In a wet solenoid, a steel pole and a steel guide tube must be joined into one pressure tube, yet stay apart magnetically.

- Pole and tube are 20 mm outside. The tube's bore is 16, and the pole ends in a rim bored to 16.1.
- Their ends face each other 8 mm apart. Both can be turned down outside to suit the joint.
- An armature 15.9 across slides 2 mm inside.
- A coil with a 20.1 bore slides over the outside.
- Oil at up to 157 bar fills the tube and pulses at every switching.
- Pole, joint and tube must end up in line.
- Quantity: 20,000 a year.

The piece between pole and tube must not carry flux, or it would bypass the working gap. Austenitic stainless 304 is non-magnetic and can be furnace-brazed with copper to both neighbours. It is turned from tube in one chucking.

Butted ends would not centre each other, so the ring laps over both. It is 16 long: 8 mm of full wall between the two steel ends, and at each end a socket 18.4 across and 4 deep. At 157 bar the thrust on 18.4 mm is 4.2 kN. Over π × 18.4 × 4 = 231 mm² of braze that is 18 MPa in shear. The 0.8 mm wall round each socket has 48 mm² and sees about 87 MPa at its root.

The middle keeps the 16 bore and 20 outside. Its hoop stress at the bore is 15.7 × (10² + 8²) / (10² - 8²) = 72 MPa. The outside is ground after brazing, in line with the neighbours, so that the coil slides on.

The model, in build123d:

```python
"""Gap ring."""

from build123d import *

UP = (Align.CENTER, Align.CENTER, Align.MIN)
TUBE_D = 20
TUBE_BORE = 16
GAP_L = 8
LAP_D = 18.4
LAP_L = 4
GAP_RING_L = GAP_L + 2 * LAP_L


def make_ring(outside, bore, length):
    with BuildPart() as ring:
        Cylinder(outside / 2, length, align=UP)
        Hole(bore / 2)
    return ring.part


with BuildPart() as ring:
    add(make_ring(TUBE_D, TUBE_BORE, GAP_RING_L))
    with Locations((0, 0, 0), (0, 0, GAP_RING_L - LAP_L)):
        Cylinder(LAP_D / 2, LAP_L, align=UP, mode=Mode.SUBTRACT)

result = ring.part
```
